Two pairs of 7020 bearings carry the main spindle of a jig grinder. This spacer holds their outer rings apart in the housing, around a worm wheel that spaces the inner rings.

Heights are from the seat ring on which it stands:
- Housing bore 150 mm. The upper bearing starts at 55 mm and may be touched only outside radius 68 mm.
- The seat ring's face reaches from radius 69 to 75 mm. The ring is 6 mm high.
- Worm wheel: 146 mm over the teeth, which lie from 6 to 18 mm. It is of bronze, and its hub between the inner rings is 61 mm long.
- The worm crosses at one side, its axis at 12 mm. Worm and 28 mm sleeve come no nearer the spindle's axis than 71 mm.
- Oil for the wheel comes down a 4 mm passage at 40 mm, 127° anticlockwise from the worm seen from above.

Four M5 screws clamp the stack, about 5 kN each. Steady 35 °C. 120 a year.

The wheel's teeth nearly fill the bore, so the spacer needs two wall thicknesses. It is turned from steel C45 tube, 55 mm long and 149.8 mm outside, which slides into the 150 mm bore.

**Skirt.** Up to 22 mm the inside radius is 73.4 mm. That clears the teeth by 0.4 mm and leaves a 1.5 mm wall, which stands on the seat ring.

**Upper part.** Above the teeth the wall grows to 5.9 mm, for a broad face under the upper bearing.

**Worm window.** One side is milled away beyond 66 mm from the axis, up to 29 mm high. This leaves 5 mm beside the worm and 3 mm above its sleeve.

**Oil hole.** It is 10 mm wide for a 4 mm passage, so a small error in turning the spacer does not shut it. The oil then falls onto the teeth.

**Length.** Spacer and seat ring together match the wheel's 61 mm hub, and any difference changes the bearings' preload. Turning alone does not hold this. Once the window is milled, the spacer's end faces must be ground flat and parallel, until spacer and ring together measure 0.006 mm more than the hub at 20 °C, within 0.002 mm. The bronze hub outgrows the steel by that much on the way to 35 °C: 61 × 15 × 0.0000065 = 0.006 mm.

The window leaves about 590 mm² of skirt, which carries 20,000 / 590 = 34 MPa.

CAD program (build123d, mm):

```python
"""Outer spacer. Heights count from the housing's underside: the seat ring's top, the brief's zero, is at z = 62. The worm crosses on the +x side."""

import math
from build123d import *

X, Y, Z = Vector(1, 0, 0), Vector(0, 1, 0), Vector(0, 0, 1)
ADD = Mode.ADD
CUT = Mode.SUBTRACT
PLAY = 0.05
WORM_OIL_AT = (127, 102)
MAIN_BEARING, MAIN_BEARING_ZS = (100, 150, 24), (8, 32, 117, 141)  # 7020
SPACER_Z = (MAIN_BEARING_ZS[1] + MAIN_BEARING[2], MAIN_BEARING_ZS[2])
SEAT_RING_TOP = SPACER_Z[0] + 6
WORM_Z = 74
HERE = Location()


def sin(a):
    return math.sin(math.radians(a))


def cos(a):
    return math.cos(math.radians(a))


def polar(r, a, z=0):
    return Vector(r * cos(a), r * sin(a), z)


def both(a):
    return (-a, a)


def outline(points):
    """A sketch through corners (u, v) or (u, v, radius); a negative radius is a chamfer."""
    with BuildSketch() as sketch:
        Polygon(*[p[:2] for p in points], align=None)
        for u, v, r in (p for p in points if len(p) > 2 and p[2]):
            (fillet if r > 0 else chamfer)(sketch.vertices().sort_by_distance((u, v, 0))[0], abs(r))
    return sketch.sketch


def oblong(us, vs, r=0):
    return [(us[0], vs[0], r), (us[1], vs[0], r), (us[1], vs[1], r), (us[0], vs[1], r)]


def across(axis, at):
    return Pos(axis * at) * Location(Plane.YZ if axis is X else Plane.XZ if axis is Y else Plane.XY)


def prism(points, axis, span, mode=ADD):
    """An outline extruded along X (corners y, z), Y (x, z) or Z (x, y)."""
    return extrude(across(axis, min(span)) * outline(points), abs(span[1] - span[0]), dir=axis, mode=mode)


def block(xs, ys, zs, mode=ADD, r=0):
    return prism(oblong(xs, ys, r), Z, zs, mode)


def rod(d, at, way, length, mode=ADD):
    add(Solid.make_cylinder(d / 2, length, Plane(origin=at, z_dir=way)), mode=mode)


def hole(d, at, way, depth):
    rod(d, at, way, depth, CUT)


def turned(points, place=HERE, mode=ADD):
    """A profile (r, z) or (r, z, radius) revolved about the z of that place."""
    revolve(place * (Plane.XZ * outline(points)), Axis.Z.located(place), mode=mode)


def outer_spacer_blank():
    with BuildPart() as part:
        outside = MAIN_BEARING[1] / 2 - 2 * PLAY
        turned([(73.4, SEAT_RING_TOP), (outside, SEAT_RING_TOP), (outside, SPACER_Z[1]), (69, SPACER_Z[1]), (69, WORM_Z + 10), (73.4, WORM_Z + 10)])
    return part.part


with BuildPart() as part:
    add(outer_spacer_blank())
    block((66, 80), both(40), (SEAT_RING_TOP, WORM_Z + 17), CUT)
    hole(10, Z * WORM_OIL_AT[1], polar(1, WORM_OIL_AT[0]), 80)

result = part.part
```
